Finger grip for the sliding marker needle of a dental articulator. The user pushes and pulls the needle through a pin, and turns it if it sticks.

Interfaces, in millimetres from the needle's blunt end:
- Steel needle, 1.98 across, with a groove 0.8 wide and 1.4 in diameter, centred at 1.5.
- The pin's surface is at 13.5 and comes 2.8 nearer when the needle is pushed in. Nothing may touch it.

Other needs:
- Stand a 20 N tug without coming off.
- Be easy to hold with wet fingers; up to 25 across is free.
- No loose pieces, and no glue joint exposed to water and plaster.
- 4,000 a year at low cost.

With no glue and no loose pieces allowed, I mould the knob straight over the needle in glass-filled nylon, PA6-GF30. Plastic fills the needle's groove, and a 20 N tug puts only about 4 MPa of shear on that ring (π × 1.98 × 0.8 = 5 mm²).

Against turning, the groove does nothing: needle and groove are both round, so only the nylon's shrinkage would hold a plain needle. Fingers that pinch with 20 N at a friction of 0.4 twist with 2 × 20 × 0.4 × 7.25 = 116 N mm. To resist that by friction of 0.2, the nylon would have to press on the needle with about 25 MPa, and it loses its grip as it creeps and takes up water, so the knob could spin on a needle that sticks. I therefore ask the needle's designer for a straight knurl of 12 teeth, 0.2 mm deep and still 1.98 mm across, over its last 2.5 mm on both sides of the groove. It stops short of the neck, where the plain needle seals the mould. The socket is drawn to suit: the nylon fills the knurl with 12 ribs, each 0.37 mm wide at its root and 1.7 mm long without the groove. The same twist puts about 16 MPa of shear on them (116 / 0.99 = 117 N on 12 × 0.37 × 1.7 = 7.5 mm²), which PA6-GF30 bears.

The grip is 14.5 mm across and 4.5 mm high, with eight flutes 0.9 mm deep for wet fingers. The needle's end is buried 2.5 mm in the body. A short neck adds 1.2 mm, so 3.7 mm of needle is held, and the pin still has about 7 mm of clearance at full push.

A solid disc would sink as it cools. The back is therefore cored between hub and rim, which leaves the hub, and the rim at the flutes, about 1.7 mm thick, and the front has a shallow ring recess. Side faces and flutes are drafted by 1.5 degrees to leave the mould.

CAD program (FreeCAD, mm):

```python
"""Pointer knob, the needle's finger grip. z = 0 is the back of the body; z runs away from the pin, and the needle's blunt end is at z = 2.5."""

from math import radians, sin, tan
import FreeCAD as App
import Part
from FreeCAD import Vector

FLUTE_D = 4.5
POINTER_D = 2
POINTER_FIT = 0.02
GROOVE_W = 0.8
POINTER_BURIED, KNOB_GROOVE_Z, KNOB_GROOVE_D = 2.5, 1.5, 1.4
POINTER_KNURL_TEETH, POINTER_KNURL_DEPTH = 12, 0.2  # straight, over the needle's last 2.5 mm
SMALL_KNOB_D, SMALL_KNOB_H, SMALL_KNOB_FLUTES, SMALL_KNOB_NECK = 14.5, 4.5, 8, 1.2

ORIGIN = Vector(0, 0, 0)
X_AXIS = Vector(1, 0, 0)
Z_AXIS = Vector(0, 0, 1)


def slope(degrees):
    return tan(radians(degrees))


def outline(corners):
    """A face through (x, y, radius) corners."""
    points = [Vector(x, y, 0) for x, y, radius in corners]
    edges = []
    first = last = None
    for i, point in enumerate(points):
        radius = corners[i][2]
        start = end = point
        arc = None
        if radius:
            back = (points[i - 1] - point).normalize()
            ahead = (points[(i + 1) % len(points)] - point).normalize()
            half = back.getAngle(ahead) / 2
            start = point + back * (radius / tan(half))
            end = point + ahead * (radius / tan(half))
            middle = point + (back + ahead).normalize() * (radius / sin(half) - radius)
            arc = Part.Arc(start, middle, end).toShape()
        if last is None:
            first = start
        else:
            edges.append(Part.LineSegment(last, start).toShape())
        if arc:
            edges.append(arc)
        last = end
    edges.append(Part.LineSegment(last, first).toShape())
    return Part.Face(Part.Wire(edges))


def turned(profile):
    """A solid of revolution about z, from (r, z, radius) corners."""
    return outline(profile).rotated(ORIGIN, X_AXIS, 90).revolve(ORIGIN, Z_AXIS, 360)


def polar_array(shape, radius, start, count):
    """Copies of a shape, moved out along x by the radius and spread evenly about z."""
    moved = shape.translated(Vector(radius, 0, 0))
    return [moved.rotated(ORIGIN, Z_AXIS, start + i * 360 / count) for i in range(count)]


def pointer_knob_insert(neck):
    """The pointer's socket as (r, z, radius) corners; its groove keys the knob lengthwise, and the knurl's ribs, added below, against turning."""
    r = (POINTER_D - POINTER_FIT) / 2
    groove_r = KNOB_GROOVE_D / 2
    groove_z = POINTER_BURIED - KNOB_GROOVE_Z
    low, high = groove_z - GROOVE_W / 2, groove_z + GROOVE_W / 2
    return [
        (0, POINTER_BURIED, 0),
        (r, POINTER_BURIED, 0),
        (r, high, 0),
        (groove_r, high, 0),
        (groove_r, low, 0),
        (r, low, 0),
        (r, -neck, 0),
    ]


d = SMALL_KNOB_D
height = SMALL_KNOB_H
flutes = SMALL_KNOB_FLUTES
flute_depth = 0.9
hub_d = 5.4
recess_d = 8
neck = SMALL_KNOB_NECK

lean, inside, roof, well = height * slope(1.5), d / 2 - flute_depth - 1.7, height - 2.6, recess_d / 2
coring = [(hub_d / 2, 0, 0), (hub_d / 2 + 0.12, roof, 0.7), (inside - 0.12, roof, 0.7), (inside, 0, 0)]
recess = [(well, height, 0), (well - 0.2, height - 0.9, 0.4), (well - 0.8, height - 0.9, 0), (well - 1.8, height - 0.4, 1), (0, height - 0.4, 0)]

# The seam of the turned body lies in the first flute, which cuts it away
body = turned(
    [*pointer_knob_insert(neck), (hub_d / 2 - 0.6, -neck, 0), *coring, (d / 2, 0, 0), (d / 2 - lean, height, 0.8), *recess]
).rotated(ORIGIN, Z_AXIS, 180 / flutes)

# Each flute runs 1 mm past the knob at both ends
flute = Part.makeCone(
    FLUTE_D / 2 - slope(1.5),
    FLUTE_D / 2 + lean + slope(1.5),
    height + 2,
    Vector(0, 0, -1),
)
flute_cuts = polar_array(flute, d / 2 + FLUTE_D / 2 - flute_depth, 180 / flutes, flutes)

# The nylon that fills the needle's knurl: square ribs set cornerwise, with their outer halves in the hub.
# They run 0.5 mm past the needle's blunt end, into solid plastic
square = Part.makePolygon([
    Vector(POINTER_KNURL_DEPTH, 0, 0),
    Vector(0, POINTER_KNURL_DEPTH, 0),
    Vector(-POINTER_KNURL_DEPTH, 0, 0),
    Vector(0, -POINTER_KNURL_DEPTH, 0),
    Vector(POINTER_KNURL_DEPTH, 0, 0),
])
rib = Part.Face(square).extrude(Vector(0, 0, POINTER_BURIED + 0.5))
knurl_ribs = polar_array(rib, (POINTER_D - POINTER_FIT) / 2, 180 / flutes, POINTER_KNURL_TEETH)

result = body.cut(flute_cuts).fuse(knurl_ribs)
Part.show(result)
```
